Two axes of a camera head are each turned by a worm on a bronze wheel. The worm is to be designed; with two in each head, that makes 120 a year. Datum: the point on the worm's axis nearest the wheel's centre; positions along the axis in mm.

- The wheel has 60 teeth of module 1.5, is cut for one right-hand start, and is 55.62 mm from axis to axis.
- Bearings: a 6001 (12 x 28 x 8) from 34 to 42, and a 608 (8 x 22 x 7) from -33 to -40.
- A belt pulley with an 8 mm bore sits from 42 to 61, its set screw at 48.5. It brings up to 0.9 Nm.
- The wheel gives up to 18 Nm, at up to 350 rpm of the worm, for seconds at a time.
- The wheel must not drive the worm back when the motor is off.
- Play at the wheel under 0.1°. Grease, in a closed housing.

Holding without power decides the shape. A pitch diameter of 21 mm with one start gives a lead angle of 4.1°. The wheel can't push the worm round while friction stays above about 0.07, which greased steel on bronze at rest should exceed.

18 Nm at the wheel is 400 N along the worm. Thread and shaft are one piece, so nothing can slip. I take 42CrMo4 bar that is already quenched and tempered: short, slow moves don't need a ground, case-hardened thread, and nothing warps after cutting. The groove is turned with a 40° tool.

The thread is 30 mm long, over six turns. Its gap is only 0.04 mm wider than half the lead, or 0.05° at the wheel.

Shoulders of 15 and 12 mm meet the bearings' inner rings and leave the outer ones free. The seats are 10 and 6 µm over size for a light press. The pulley's end is just under 8 mm, with a flat for the set screw so that its burr can't jam the pulley.

The part in CadQuery (millimetres):

```python
"""Worm."""

from math import asin, cos, degrees, pi, radians, tan
import cadquery as cq

MODULE = 1.5
WORM_R = 10.5
WORM_L = 30
BACKLASH = 0.04
LEAD_ANGLE = degrees(asin(MODULE / (2 * WORM_R)))
WORM_LEAD = round(pi * MODULE / cos(radians(LEAD_ANGLE)), 3)
EAR_IN = 32
EAR_OUT = 42

WORM_ROOT = WORM_R - 1.25 * MODULE
WORM_PROFILE = [
    (0, 1 - EAR_OUT),
    (4.003 - 0.4, 1 - EAR_OUT),
    (4.003, 1 - EAR_OUT + 0.4),
    (4.003, -EAR_IN - 1),
    (6, -EAR_IN - 1),
    (6, -WORM_L / 2 - 8),
    (7.5, -WORM_L / 2 - 8),
    (7.5, -WORM_L / 2),
    (WORM_R + MODULE, -WORM_L / 2),
    (WORM_R + MODULE, WORM_L / 2),
    (7.5, WORM_L / 2),
    (7.5, EAR_OUT - 8),
    (6.005, EAR_OUT - 8),
    (6.005, EAR_OUT - 0.5 - 0.4),
    (6.005 - 0.4, EAR_OUT - 0.5),
    (3.99, EAR_OUT - 0.5),
    (3.99, EAR_OUT + 22 - 0.4),
    (3.99 - 0.4, EAR_OUT + 22),
    (0, EAR_OUT + 22),
]
FLAT_R, FLAT_Z, FLAT_L = 3.5, EAR_OUT + 6.5, 6


def worm_gap(r):
    return WORM_LEAD / 2 + BACKLASH + 2 * (r - WORM_R) * tan(radians(20))


def make_worm():
    """One start, right-handed; it runs in grease."""
    tip = WORM_R + MODULE + 0.5
    section = [(r, s * worm_gap(r) / 2) for r, s in ((WORM_ROOT, -1), (tip, -1), (tip, 1), (WORM_ROOT, 1))]
    helix = cq.Wire.makeHelix(WORM_LEAD, WORM_LEAD, WORM_R)
    one_turn = cq.Workplane("XZ").polyline(section).close().sweep(helix, isFrenet=True)

    worm = cq.Workplane("XZ").polyline(WORM_PROFILE).close().revolve(360, (0, 0), (0, 1))
    # for the pulley's set screw
    flat = cq.Workplane("XY").box(5 - FLAT_R, 8, FLAT_L, centered=(False, True, True))
    worm = worm.cut(flat.translate((FLAT_R, 0, FLAT_Z)))
    for k in range(-4, 4):
        worm = worm.cut(one_turn.translate((0, 0, k * WORM_LEAD)), clean=False)
    return worm


result = make_worm()
```
